A sealed transformer tank holds 628 litres of mineral oil, and this short pipe connects its drain valve to the tank's 4 mm steel skirt. The skirt has a 20 mm hole whose axis lies 30 mm above the tank's floor plate, and that plate sticks out 11.5 mm beyond the skirt's outer face. The valve has a G3/4 internal thread 14 mm deep, a 19 mm bore and a body 36 mm across flats; with its plug it is 71 mm long, and all of it should stay beneath the cooling fins, which reach 228 mm out from the skirt. The joint must hold oil at a test pressure of 0.35 bar, and 200 are needed a year.

Pressure hardly loads this pipe: 0.035 N/mm² on a 20 mm bore pushes with 11 N. The thread and the weld decide its shape.

It is turned from mild steel tube, which welds readily to the steel skirt. The outside is 26.44 mm, the full diameter of a G3/4 thread. The bore is 20 mm, in line with the hole in the skirt, so the valve's 19 mm bore remains the narrowest place. Under the thread's root about (24.1 - 20)/2 = 2 mm of wall is left.

The inner end is cut square and butts against the skirt round the hole, where it is welded. The pipe is 50 mm long. About 12 mm enters the valve, and 38 mm stays free, which keeps the weld away from the thread. Valve and plug then end about 109 mm from the skirt, well beneath the fins. A 1.5 mm chamfer at the outer end starts the thread.

A G3/4 thread is parallel and doesn't seal by itself, and this pipe has no shoulder for a gasket, so a valve screwed on dry would leak oil. It is therefore screwed on with an anaerobic thread sealant that withstands mineral oil. The sealant fills the gap between the threads, and lets the valve stop at whatever angle suits its handle. The pipe's thread is masked when the tank is painted, both threads are degreased, and the sealant cures before the tank is tested or filled.

The part in build123d (millimetres):

```python
"""Drain nipple. z = 0 is the end welded to the skirt; z runs outward along the pipe, which lies level on the tank."""

import math
from build123d import *

G34 = (26.44, 1.814)


def point(axis, u, v, level):
    return Vector({"X": (level, u, v), "Y": (u, level, v), "Z": (u, v, level)}[axis])


def outline(axis, corners, level):
    """A closed sketch; a third number rounds that corner."""
    spots, ends, edges = [point(axis, c[0], c[1], level) for c in corners], [], []
    for k, (corner, p) in enumerate(zip(corners, spots)):
        radius = corner[2] if len(corner) > 2 else 0
        back, on = (spots[k - 1] - p).normalized(), (spots[(k + 1) % len(spots)] - p).normalized()
        half = math.radians(back.get_angle(on)) / 2
        ends.append((p + back * (radius / math.tan(half)), p + on * (radius / math.tan(half))))
        if radius:
            edges.append(Edge.make_three_point_arc(ends[k][0], p + (back + on).normalized() * (radius / math.sin(half) - radius), ends[k][1]))
    edges += [Edge.make_line(a[1], b[0]) for a, b in zip(ends, ends[1:] + ends[:1]) if (a[1] - b[0]).length > 1e-6]
    return Face(Wire.combine(edges)[0])


def turned(profile, mode=Mode.ADD):
    """A revolve of (radius, z) about z."""
    revolve(outline("Y", profile, 0), Axis.Z, mode=mode)


r = G34[0] / 2
with BuildPart() as piece:
    turned([(10, 0), (r, 0), (r, 48.5), (r - 1.5, 50), (10, 50)])  # the thread at the outer end is masked from paint; the valve goes on with thread sealant

result = piece.part
```
